An air cylinder stands above a knife gate valve on two upright members, one on each side of the gate. This is the one that also carries two position sensors.

Heights count from the lower screw pair; widths from the vertical centre line.
- Valve body: two M8 screws at ±19.5 mm, height 0, on a flat pad 55 mm wide from -11 to +8 mm.
- Yoke under the cylinder: two M8 screws at ±19.5 mm, height 114 mm, on a flat face in the same plane.
- Sensors: M8 x 1 barrels on the centre line at 39 and 104 mm, square to the pad, each clamped by two nuts.
- A pipe flange comes up to -14.5 mm.
- The cylinder pulls the pair upward with 4.0 kN, half on each.
- Wet plant, outdoors.
- 800 a year.

Both screw faces lie in one plane, so a flat plate is enough: S235, laser cut, edges smoothed and then coated blue against the wet.

It is 55 mm wide, like the pad, and 136.5 mm long. Its lower edge is 11 mm below the first screws, which keeps 3.5 mm from the pipe flange. The corners have a 3 mm radius, so the coating holds on them.

The screw holes are 9 mm, which gives the M8 screws room to take up casting tolerances. The sensor holes are 8.5 mm, closer, since they set where the sensors look.

The thickness is 6.35 mm. Across two screw holes, 2,000/((55 - 18) × 6.35) = 8.5 N/mm², so strength would allow much less. I spend the rest on stiffness against knocks; the plate weighs about 0.36 kg. All the holes are still wider than the plate is thick, which the laser cuts cleanly.

The model, in FreeCAD:

```python
"""Sensor plate, lying flat: y runs up the plate from its lower edge, 11 mm below the lower screws.

PIN_Z, PLATE_Z, BOLT_Z and SENSOR_Z are heights above the pipe's axis, which is 97 mm below those screws.
"""

import FreeCAD as App
import Part
from FreeCAD import Vector

PIN_Z = 136
STROKE = 65
M8_CLEAR = 9
PLATE_W, PLATE_T, PLATE_Z, PLATE_R, BOLT_Y, BOLT_Z = 55, 6.35, (86, 222.5), 3, 19.5, (97, 211)
SENSOR_Z = (PIN_Z, PIN_Z + STROKE)
SENSOR_HOLE = 8.5
SIDES = (1, -1)
sensors = SENSOR_Z

plate = Part.makeBox(PLATE_W, PLATE_Z[1] - PLATE_Z[0], PLATE_T, Vector(-PLATE_W / 2, 0, 0))
corners = [e for e in plate.Edges if e.BoundBox.ZLength > PLATE_T / 2]
plate = plate.makeFillet(PLATE_R, corners)

holes = [
    Part.makeCylinder(M8_CLEAR / 2, PLATE_T + 2, Vector(s * BOLT_Y, z - PLATE_Z[0], -1))
    for s in SIDES
    for z in BOLT_Z
]
for z in sensors:
    holes.append(Part.makeCylinder(SENSOR_HOLE / 2, PLATE_T + 2, Vector(0, z - PLATE_Z[0], -1)))

result = plate.cut(holes)
Part.show(result)
```
